A drone's battery slides in through a rigid mouth at the tail. Rain can follow it through the clearance, so a seal is needed at the mouth's inner end. Datum: centre of the battery's section.

- Battery: 152 mm wide, 68 mm high, corners 2.6 mm in radius. It slides straight through by hand at every change.
- Mouth's end face: a rim about 2 mm wide. Outside, it reaches 78.8 mm to each side, 36.8 mm up and 36.5 mm down, with 5 mm corners.
- Clearance round the battery: 0.8 mm at sides and top, 0.4 mm below.
- Room along the slide: 8 mm, between the mouth and the battery's rails.
- Drag must stay small, and the seal must recover after each change.
- 100 a year, replaceable by a dealer.

It has to give way to a moving battery yet close a gap that differs from side to side. Soft foam does both, and a laser cuts the whole frame from sheet. It must be closed-cell, such as EPDM sponge, because open cells soak up rain and pass it on.

The outside follows the mouth's end face, 157.6 x 73.3 mm, so the rim gives an adhesive seat all the way round. The inner opening is 150 x 66 mm, which is 1 mm smaller than the battery on every side. That millimetre is the grip: the foam's edge is pushed aside as the battery enters and then bears on it. The opening's 2 mm corners follow the battery's.

This leaves a frame only 3.5 to 3.8 mm wide. About 2 mm is bonded and the other 1.4 to 1.8 mm is free. That is too short to bend like a lip: it is squeezed and sheared, so the drag stays small only with a soft grade. I make it 4 mm thick, so the narrow frame keeps its shape when handled and still clears the rails by 4 mm.

The part in CadQuery (millimetres):

```python
"""Pack wiper. Hugs the pack behind the mouth and keeps rain out of the bay.

X runs across the battery, Y up and Z along the slide. The centre of the battery's section lies at X = 0, Y = 66.02.
"""

import cadquery as cq

plate_t = 1.52
bay_h = 43
deck_under = bay_h / 2
deck_top = deck_under + plate_t
pack_w = 152
pack_h = 68
rail_h = 9
pack_z = deck_top + rail_h
mouth_wall = 2
mouth_play = 0.8
standoff_h = 8
wiper_t, wiper_grip = 4, 1
mouth_half = pack_w / 2 + mouth_play + mouth_wall
mouth_z = (deck_under + standoff_h, pack_z + pack_h + mouth_play + mouth_wall)
mouth_r = 5

opening = (
    cq.Workplane("XY", origin=(0, pack_z + pack_h / 2, 0))
    .rect(pack_w - 2 * wiper_grip, pack_h - 2 * wiper_grip)
    .extrude(wiper_t)
    .edges("|Z")
    .fillet(2)
)

wiper = (
    cq.Workplane("XY", origin=(0, sum(mouth_z) / 2, 0))
    .rect(2 * mouth_half, mouth_z[1] - mouth_z[0])
    .extrude(wiper_t)
    .edges("|Z")
    .fillet(mouth_r)
    .cut(opening)
)

result = wiper
```
